This piece closes the motor end of a robot gearhead and carries the input shaft's bearing and seal. Heights run from the motor face, in mm.
- Motor: NEMA 23, Ø38.1 pilot, four M4 screws on a 47.14 square.
- Bearing 17 x 35 x 10 at 18 to 28, held both ways. Seal 20 x 30 x 5 at 29 to 34.
- Clamp collar Ø28 at 5 to 15. Its M4 screw, at x 8.7 and height 10, is turned from +Y with the motor fitted. A rubber plug for an 8 mm hole, head Ø10.5 x 1.5, keeps dust out.
- A Ø34 disc spins from 36 upward.
- Ring gear: Ø85 seat at 37.5, Ø56 bore with O-ring, six M4 threads 8 deep on Ø74 from 0°, 4 mm pin on Ø72 at 15°, standing out 3.75.
- Motor torque to 2.2 N m; low mass.
- Room: 100 square. 1,500 a year.

The loads are small and mass counts, so it is turned from 6061-T6 bar.

The bores step down from the motor side: Ø36 round the collar, Ø35 for the bearing, Ø30 for the seal. One holding can cut them all. The bearing sits between the shoulder at 28 and a circlip in a Ø37 groove. A 1.5 mm web stops the seal and stays 0.5 clear of the spinning disc.

A Ø55.97 pilot, 4 high, slides into the ring gear. The six screws sit in counterbores 24 deep. That leaves 13.5 under the heads, so an M4x20 enters the ring gear by 6.5.

An Ø8 side hole leads the key to the clamp screw. The plug seats 38 from the axis, so its head ends at 39.5, below the Ø85 surface. Beside it a 5 mm wide notch reaches 1 mm under the head, for a screwdriver.

The model, in CadQuery:

```python
"""Motor adapter. Takes the motor, the input bearing and the input seal. Origin: the motor face."""

import math
import cadquery as cq

Z_SPLINE = 37.5
EDGE = 0.3
LEAD = 0.5  # lead-in of pilots and seats
NOSE = 0.4  # radius in turned corners
PILOT_PLAY = 0.03  # the pilot slides into the ring gear; an Oldham coupling between input shaft and gearing takes up its offset
PIN_PLAY = 0.1
DRILL_POINT = 140
SINK = 0.5  # a hole's mouth is countersunk this much wider
PITCH = {4: 0.7, 5: 0.8, 6: 1.0}
TAP_DRILL = {4: 3.3, 5: 4.2, 6: 5.0}
CLEARANCE = {4: 4.5, 5: 5.5}
COUNTERBORE = {4: 7.5, 5: 9.5}
BODY_D = 85
PILOT_D, PILOT_H = 56, 4
PIN_HOLE_DEPTH = 4.5
SPLINE_CIRCLE = 72
DOWEL_D = 4
DOWEL_ANGLE = 15
MOTOR_PILOT_D, MOTOR_PILOT_DEPTH = 38.1, 3
MOTOR_SCREW, MOTOR_PITCH, MOTOR_THREAD_DEPTH = 4, 47.14, 8
CLAMP_ROOM_D, CLAMP_ROOM_DEPTH = 36, 14
WEB_D, WEB_H, POCKET_D = 26, 1.5, 50
ADAPTER_SCREW, ADAPTER_SCREWS, ADAPTER_CIRCLE = 4, 6, 74
ADAPTER_HEAD_DEPTH = 24
ACCESS_D, CAP_SEAT_D, CAP_SEAT_AT = 8, 11, 38
NOTCH_W, NOTCH_L, NOTCH_UNDER = 5, 12, 1  # lets a screwdriver under the cap's head
BEARING_D = 35
BEARING_W = 10
BEARING_CORNER = 0.2  # radius at the bearing's shoulder; a 6003 takes 0.3 at most, ISO 582
Z_BEARING = 18
Z_SHOULDER = Z_BEARING + BEARING_W
INPUT_SEAL_D = 30
INPUT_SEAL_H = 5
Z_INPUT_SEAL = 29
Z_WEB = Z_INPUT_SEAL + INPUT_SEAL_H
BORE_CLIP = (37, 1.5, 3.4, 5.4)  # DIN 472 35: groove diameter, thickness, width, lug
CLIP_PLAY = 0.1
Z_SHAFT = 3
SLEEVE_L = 12
COLLAR_H = 10
CLAMP_OFFSET = 8.7
Z_COLLAR = Z_SHAFT + SLEEVE_L - COLLAR_H
Z_CLAMP = Z_COLLAR + COLLAR_H / 2


def polar(diameter, angle):
    return diameter / 2 * math.cos(math.radians(angle)), diameter / 2 * math.sin(math.radians(angle))


def bolt_circle(diameter, count, start=0):
    return [polar(diameter, start + 360 * k / count) for k in range(count)]


def square_pattern(pitch):
    return [(x * pitch / 2, y * pitch / 2) for x, y in ((1, 1), (-1, 1), (-1, -1), (1, -1))]


def drilled_depth(thread, depth):
    """The core hole runs on three pitches past its thread."""
    return depth + 3 * PITCH[thread]


def point_length(diameter):
    return diameter / 2 / math.tan(math.radians(DRILL_POINT / 2))


def chamfered(corners):
    """Corners are (diameter, z), (diameter, z, chamfer) or (diameter, z, -radius). Gives (r, z, radius) with the chamfers cut."""
    spots, points = [cq.Vector(c[0] / 2, c[1], 0) for c in corners], []
    for k, (corner, here) in enumerate(zip(corners, spots)):
        size = corner[2] if len(corner) > 2 else 0
        if size > 0:
            ends = [here + (other - here).normalized() * size for other in (spots[k - 1], spots[(k + 1) % len(spots)])]
            points += [(end.x, end.y, 0) for end in ends]
        else:
            points.append((here.x, here.y, -size))
    return points


def half_section(corners):
    """The sketch that a turned piece is revolved from."""
    points = chamfered(corners)
    outline = [p[:2] for p in points]
    sketch = cq.Sketch().polygon(outline + outline[:1])
    for r, z, radius in points:
        if radius:
            sketch = sketch.reset().vertices(cq.selectors.NearestToPointSelector((r, z, 0))).fillet(radius)
    return sketch.reset()


def turned(corners):
    return cq.Workplane("XZ").placeSketch(half_section(corners)).revolve(360, (0, 0, 0), (0, 1, 0))


def blind_hole(diameter, depth):
    """A drilled hole with its mouth at the origin, running down."""
    return turned([(0, -depth - point_length(diameter)), (diameter, -depth), (diameter, -SINK / 2), (diameter + SINK, 0), (0, 0)])


def tapped_hole(thread, depth):
    """A tapped hole with its mouth at the origin, running up."""
    core, end = TAP_DRILL[thread], drilled_depth(thread, depth)
    return turned([(0, 0), (thread + SINK, 0), (thread, SINK / 2), (thread, depth), (core, depth), (core, end), (0, end + point_length(core))])


ADAPTER_HOLES = bolt_circle(ADAPTER_CIRCLE, ADAPTER_SCREWS)
MOTOR_HOLES = square_pattern(MOTOR_PITCH)
DOWEL_AT = polar(SPLINE_CIRCLE, DOWEL_ANGLE)

top, pilot, pocket = Z_SPLINE + PILOT_H, PILOT_D - PILOT_PLAY, Z_WEB + WEB_H
groove_d, groove_from = BORE_CLIP[0], Z_BEARING - BORE_CLIP[1] - CLIP_PLAY
adapter = turned([
    (MOTOR_PILOT_D, 0, LEAD), (BODY_D, 0, LEAD), (BODY_D, Z_SPLINE, EDGE),  # NEMA 23 pilot
    (pilot, Z_SPLINE, -NOSE), (pilot, top, LEAD), (POCKET_D, top, EDGE), (POCKET_D, pocket, -NOSE),
    (WEB_D, pocket, EDGE), (WEB_D, Z_WEB, EDGE), (INPUT_SEAL_D, Z_WEB, -NOSE), (INPUT_SEAL_D, Z_SHOULDER, LEAD),
    (BEARING_D, Z_SHOULDER, -BEARING_CORNER), (BEARING_D, Z_BEARING), (groove_d, Z_BEARING), (groove_d, groove_from), (BEARING_D, groove_from),
    (BEARING_D, CLAMP_ROOM_DEPTH + 1), (CLAMP_ROOM_D, CLAMP_ROOM_DEPTH),
    (CLAMP_ROOM_D, MOTOR_PILOT_DEPTH, EDGE), (MOTOR_PILOT_D, MOTOR_PILOT_DEPTH, -NOSE)])

# NEMA 23 hole square
motor_hole = tapped_hole(MOTOR_SCREW, MOTOR_THREAD_DEPTH)
for x, y in MOTOR_HOLES:
    adapter = adapter.cut(motor_hole.translate((x, y, 0)))

adapter = (
    adapter.faces("<Z").workplane(origin=(0, 0, 0))
    .pushPoints(ADAPTER_HOLES)
    .cboreHole(CLEARANCE[ADAPTER_SCREW], COUNTERBORE[ADAPTER_SCREW], ADAPTER_HEAD_DEPTH, Z_SPLINE)
)
adapter = adapter.cut(blind_hole(DOWEL_D + PIN_PLAY, PIN_HOLE_DEPTH).translate((*DOWEL_AT, Z_SPLINE)))

# key hole to the clamp screw
adapter = (
    adapter.copyWorkplane(cq.Workplane("ZX", origin=(CLAMP_OFFSET, BODY_D / 2, Z_CLAMP)))
    .cboreHole(ACCESS_D, CAP_SEAT_D, BODY_D / 2 - CAP_SEAT_AT, BODY_D / 2 - CLAMP_OFFSET)
)

# pry notch
notch = (
    cq.Workplane("XZ", origin=(CLAMP_OFFSET, CAP_SEAT_AT - NOTCH_UNDER, Z_CLAMP + NOTCH_L / 2))
    .slot2D(NOTCH_L + NOTCH_W, NOTCH_W, 90)
    .extrude(-BODY_D / 2)
)

result = adapter.cut(notch)
```
